- Sits on the lower end of the sliding tube in a unicycle's suspension leg, between the tube's seal and a rubber bump stop. Datum: the tube's end face and axis.
- Tube: 50 mm outside, with a flange on its outward side. Two M4 threads, 9 mm deep, at ±22 mm across and 22.5 mm outward.
- Seal: 45 mm outside, flush in the end face; it must stay in and must not be crushed.
- Stanchion: 35 mm, slides through.
- Bump stop: 58 × 40 mm with corners rounded to 10 mm, tapering to 56.8 × 38.8 mm where it meets this part; centred on the axis, pressed against this part at the end of travel.
- Housing wall: 29.8 mm outward of the axis.
- Load: taken as 2 kN per leg from the rubber.
- Road dirt and water; 3,000 a year.

Without a plate the rubber would press straight on the seal, because it covers most of the seal's face. A flat plate carries that push to the tube's rim and flange instead.

The hole is 37 mm: 1 mm clear of the stanchion all round, yet covering the outer 4 mm of the seal, so the seal cannot work out. The plate is 58 mm wide, like the rubber, and stops 0.5 mm short of the housing wall.

Thickness is 3 mm. At 2 kN the rubber presses at about 1.9 MPa. The longest unsupported overhang, near the corners, is about 6 mm, which gives some 23 MPa, far below what 5052-H32 bears.

The screw heads lie partly under the rubber, so they must sit flush. The countersinks are 9.4 mm wide, the full cone of a standard M4 countersunk head (ISO 7046); 8 mm would leave it up to 0.7 mm proud. They go 2.45 mm deep, so the 3 mm plate has room for them. The blank is laser-cut, drilled in a jig, tumbled and anodised.

The part in CadQuery (millimetres):

```python
"""Bump plate. Keeps the seal in, and carries the bump stop's load past it into the slider."""

import cadquery as cq

LEG_Y = 81
STANCHION_D = 35
BUMP = (58, 40, 17)
BUMP_PLATE_T = 3
BUMP_SCREWS = [(-22, -22.5), (22, -22.5)]
SLIDER_R = 25
SIDE_Y = 113
WALL = 2.2
SLIDER_BACK = LEG_Y - SIDE_Y + WALL

back = SLIDER_BACK + 0.5

plate = (
    cq.Workplane("XY")
    .center(0, (SLIDER_R + back) / 2)
    .rect(BUMP[0], SLIDER_R - back)
    .extrude(-BUMP_PLATE_T)
    .edges("|Z and <Y")
    .fillet(2)
    .edges("|Z and >Y")
    .fillet(12)
    .faces(">Z")
    .workplane(origin=(0, 0, 0))
    .hole(STANCHION_D + 2)
)

# Screws go in from below, where the workplane's y runs backwards
plate = (
    plate.faces("<Z")
    .workplane(origin=(0, 0, 0))
    .pushPoints([(x, -y) for x, y in BUMP_SCREWS])
    .cskHole(4.5, 9.4, 90)  # the head's full cone, so that it sits flush
)

result = plate
```
